Air from a robot vacuum's fan leaves through a flat duct, and the whine leaves with it. This piece soaks up some of that noise inside the duct. Measured from one inner corner, the duct is 83 mm long, 17.7 mm wide and 17.6 mm high, and its walls close in by about 0.2 mm toward the roof. At the far end one corner is cut off, on a line from (83, 5.6) to (74.8, 17.7). Air comes in through one long side wall near one end, and leaves through the same wall near the other. At least 14 mm of height must stay open. The air is warm and filtered. Quantity: 200,000 a year.

The roof runs the length of the air's path and has no openings, so the absorber goes there. Open height decides its thickness: 3 mm of foam leaves 14.6 mm of the 17.6 mm.

It is a plain strip of 70 x 15 mm. That covers most of the roof and is about 2.3 mm narrower, so it can be laid in by hand without catching on the side walls. At 70 mm it also ends before the cut-off corner, and needs no slanted edge that could be fitted the wrong way round.

Glue holds it to the roof. A steel-rule die cuts it from sheet, with 1 mm corners.

The part in FreeCAD (millimetres):

```python
"""Muffler, placed in plan as in the robot, where it lies 82 higher: the duct's inner corner is at x = -73, y = -51.3, its length runs from there toward -x and its width toward -y. The face at z = 3 is glued to the roof."""

import FreeCAD as App
import Part
from FreeCAD import Vector

block = Part.makeBox(70, 15, 3, Vector(-146, -68, 0))
corners = [e for e in block.Edges if abs(e.CenterOfMass.z - 1.5) < 1e-6 and abs(e.Length - 3) < 1e-6]

result = block.makeFillet(1, corners)
Part.show(result)
```
